Behind the motor of a tapping head, four cables leave a vertical conduit and turn into the motor's cover; they need an enclosure there, 300 a year. Take the spindle axis and the gearbox's shoulder as datums. The cover is a 118 mm tube with a cable slot 22 mm wide at heights 100 to 145, a slit 10 mm wide from there down to a notch that ends at 43.5 mm, and M3 threads at ±15 mm, heights 92 and 134. The conduit's fitting, 24 mm across, stands vertically 73 mm behind the axis; the underside of its flange is at 185.5 mm. It screws into a metal holder 32 mm wide, at heights 153 to 168, that reaches 85.5 mm back and takes all the conduit's pull. The wrist's cheeks begin 103 mm behind the axis; its tilt block comes to 82 mm and, as the head swivels, sweeps up to height 55. The motor runs warm, and chips and oil land on everything.

With no load to carry, the duct is a shell: ABS, 3 mm thick, with 1° of draft away from the cover. One moulding gives the curved foot that fits the 118 mm tube, the screw bosses and the top. A simple mould has to be spread over several years at this volume.

It reaches 89 mm back, so its inner face stands 0.5 mm behind the holder and 14 mm remain to the wrist's cheeks. At 40 mm wide outside, it clears the holder by about 0.5 mm a side at its narrow end. The top is at 185 mm, just under the fitting's flange.

The fitting passes through a 25 mm hole, 0.5 mm clear all round, so the conduit never pulls on the plastic. That hole lies across the mould's opening and needs a slide.

Four M3 screws go in from the back through bosses that run to the cover. The duct runs down to 44 mm to cover the slit, and its lower back slopes in to pass the tilt block by 3 mm. Two 5 mm vent holes in each side are drilled afterwards.

The model, in FreeCAD:

```python
"""Cable duct."""

import math
import FreeCAD as App
import Part
from FreeCAD import Vector

EAST = Vector(1, 0, 0)
NORTH = Vector(0, 1, 0)
CLEAR = {3: 3.4, 4: 4.5, 5: 5.5, 6: 6.6, 8: 9, 10: 11}  # ISO 273, medium
DRAFT, SHELL = 1, 3  # of the mouldings

MOUNT_D = 118
DUCT_W = 40
DUCT_X = -89
DUCT_Z = (44, 185)
DUCT_SCREWS = (30, (92, 134))
DUCT_VENTS_Z = (127, 143)
FITTING_D = 24


def span(size, middle=0):
    return (middle - size / 2, middle + size / 2)


def cored(point, d, depth):
    """A moulded hole, which widens from its mouth."""
    return Part.makeCone(d / 2, d / 2 + depth * math.tan(math.radians(0.6)), depth, point, EAST)


def frame(x, v, w, r):
    """A rounded rectangle between the limits v in y and w in z, at x."""
    (y0, y1), (z0, z1) = v, w
    k = r * (1 - math.sqrt(0.5))

    def line(a, b):
        return Part.LineSegment(Vector(x, *a), Vector(x, *b)).toShape()

    def arc(a, b, c):
        return Part.Arc(Vector(x, *a), Vector(x, *b), Vector(x, *c)).toShape()

    return Part.Wire([
        line((y0 + r, z0), (y1 - r, z0)),
        arc((y1 - r, z0), (y1 - k, z0 + k), (y1, z0 + r)),
        line((y1, z0 + r), (y1, z1 - r)),
        arc((y1, z1 - r), (y1 - k, z1 - k), (y1 - r, z1)),
        line((y1 - r, z1), (y0 + r, z1)),
        arc((y0 + r, z1), (y0 + k, z1 - k), (y0, z1 - r)),
        line((y0, z1 - r), (y0, z0 + r)),
        arc((y0, z0 + r), (y0 + k, z0 + k), (y0 + r, z0)),
    ])


DUCT_AXIS_X, DUCT_FOOT_X, DUCT_CHIN = DUCT_X + FITTING_D / 2 + SHELL + 1, -54, (14, 40)
DUCT_HOLES = [Vector(DUCT_X, y, z) for y in span(DUCT_SCREWS[0]) for z in DUCT_SCREWS[1]]
DUCT_HEAD = (6, 2)  # counterbore's diameter and depth


def duct_side(inset):
    """The duct's side view, with its rounded chin, as a solid across y."""
    (z0, z1), (back, up) = DUCT_Z, DUCT_CHIN
    x, r, y = DUCT_X + inset, 20 - inset, -DUCT_W
    turn = math.atan2(back, up)
    centre = Vector(x + r, y, z0 + up + r * math.tan(turn / 2))
    start, middle, end = [centre - Vector(r * math.cos(a), 0, r * math.sin(a)) for a in (0, turn / 2, turn)]
    lines = Part.makePolygon([
        end,
        Vector(x + 2 * back, y, z0 - up),
        Vector(0, y, z0 - up),
        Vector(0, y, z1),
        Vector(x, y, z1),
        start,
    ])
    wire = Part.Wire(lines.Edges + [Part.Arc(start, middle, end).toShape()])
    return Part.Face(wire).extrude(Vector(0, 2 * DUCT_W, 0))


def duct_body(inset=0):
    """The duct's outside, or with an inset the room in it."""
    z0, z1 = DUCT_Z
    sections = []
    for x in (DUCT_FOOT_X, DUCT_X):
        i = inset + (DUCT_FOOT_X - x) * math.tan(math.radians(DRAFT))
        sections.append(frame(x, span(DUCT_W - 2 * i), (z0 + i, z1 - i), 5 - i))
    return Part.makeLoft(sections, True, True).common(duct_side(inset))


def duct_moulding():
    z0, z1 = DUCT_Z
    duct = duct_body().cut(duct_body(SHELL))
    # screw bosses
    duct = duct.fuse([
        Part.makeCone(7.6 / 2, 6.8 / 2, DUCT_FOOT_X - DUCT_X - 0.5, p + EAST * 0.5, EAST) for p in DUCT_HOLES
    ]).removeSplitter()
    duct = duct.cut(Part.makeCylinder(MOUNT_D / 2, z1 - z0, Vector(0, 0, z0)))
    for p in DUCT_HOLES:
        duct = duct.cut(cored(p, CLEAR[3], -DUCT_X))
        duct = duct.cut(Part.makeCylinder(DUCT_HEAD[0] / 2, DUCT_HEAD[1], p, EAST))
    socket = Part.makeCylinder((FITTING_D + 1) / 2, SHELL + 1, Vector(DUCT_AXIS_X, 0, z1 - SHELL - 1))
    return duct.cut(socket)


duct = duct_moulding()
for z in DUCT_VENTS_Z:
    duct = duct.cut(Part.makeCylinder(5 / 2, DUCT_W, Vector(DUCT_AXIS_X, -DUCT_W / 2, z), NORTH))

result = duct.removeSplitter()
Part.show(result)
```
